- What it does: shuts the mouth of a wound stator slot, so that no wire can slip into the bore or touch the tooth tips.
- Slot, by radius from the stack's axis: the tooth tips' outer faces lie at 42, with a 2 mm mouth between them. The sides widen from 5.0 mm there to 8.4 mm at 55.
- The sides already carry an insulating film 0.35 mm thick, whose edges end at radius 42.
- Behind it lies a coil side of enamelled wire that fills most of the slot.
- The rotor turns at radius 39.5, so nothing may bulge through the mouth.
- Stack 115 mm long; the side film stands 2 mm out at each end.
- It is pushed in along the slot, together with the coil.
- 200 V supply; about 90 C, with a cut-out at 130 C; varnished and baked.
- 24 a motor, 240,000 a year.

A flat strip would close the mouth, but its edges would only meet the side film's edges, and a wire could find the tooth through that joint. I make the wedge a small trough instead. Its floor lies on the tooth tips, and its two legs reach 3.5 mm up the slot inside the side film. That puts about 3 mm of overlapping film between wire and tooth.

It is polyester film, 0.35 mm thick, drawn hot through a die and cut to 119 mm, flush with the side film at both ends. The floor is 4.3 mm wide over its rounded corners and spans the 2 mm mouth, with about 0.5 mm lying flat on each tooth tip. The legs spread to 5.2 mm to follow the slot's sides. The corners have a radius of 0.7 mm.

The part in build123d (millimetres):

```python
"""Slot wedge. A small trough that shuts the slot behind the tooth tips, and laps the liner, the film on the slot's sides"""

from math import cos, radians, tan
from build123d import *

SHEET_T, SHEETS = 0.5, 230
STACK_L = SHEETS * SHEET_T
SLOTS = 24
TOOTH_W = 6
SLOT_TOP = 42
SLOT_ANGLE = 360 / SLOTS
LINER_T, LINER_PAST = 0.35, 2
WEDGE_T, WEDGE_LAP, WEDGE_CORNER = 0.35, 3.5, 0.7  # its legs lie inside the liner, so that 3 mm of film part wire and tooth


def slope(degrees):
    return tan(radians(degrees))


def level(z):
    return Plane.XY.offset(z)


def outline(*corners):
    """A polygon from (x, y) corners; a third number rounds that corner."""
    with BuildSketch() as sketch:
        points = [c[:2] for c in corners]
        area = sum(a[0] * b[1] - a[1] * b[0] for a, b in zip(points, points[1:] + points[:1]))
        Polygon(*(points if area > 0 else points[::-1]), align=None)
        for x, y, radius in (c for c in corners if len(c) == 3):
            fillet(sketch.vertices().sort_by_distance((x, y, 0))[0], radius)
    return sketch.sketch


def slot_half_width(radius):
    """Teeth have parallel sides, so the slots widen outward."""
    return radius * slope(SLOT_ANGLE / 2) - TOOTH_W / 2 / cos(radians(SLOT_ANGLE / 2))


def mirrored(corners):
    """Corners above the X axis, followed by their images below it."""
    return [*corners, *((c[0], -c[1], *c[2:]) for c in corners[::-1])]


def slot_side(radius, inset):
    """A point on the slot's side, set in from the tooth."""
    return radius, slot_half_width(radius) - inset / cos(radians(SLOT_ANGLE / 2))


def wedge_face(inset):
    """The liner's inside from the wedge's legs to the tooth tips, set in from both."""
    return mirrored([slot_side(SLOT_TOP + WEDGE_LAP, LINER_T + inset), (*slot_side(SLOT_TOP + inset, LINER_T + inset), WEDGE_CORNER - inset)])


face = wedge_face
t = WEDGE_T

with BuildPart() as trough:
    with BuildSketch(level(-LINER_PAST)):
        add(outline(*face(0)))
        add(outline(*face(t)), mode=Mode.SUBTRACT)
    extrude(amount=STACK_L + 2 * LINER_PAST)

result = trough.part
```
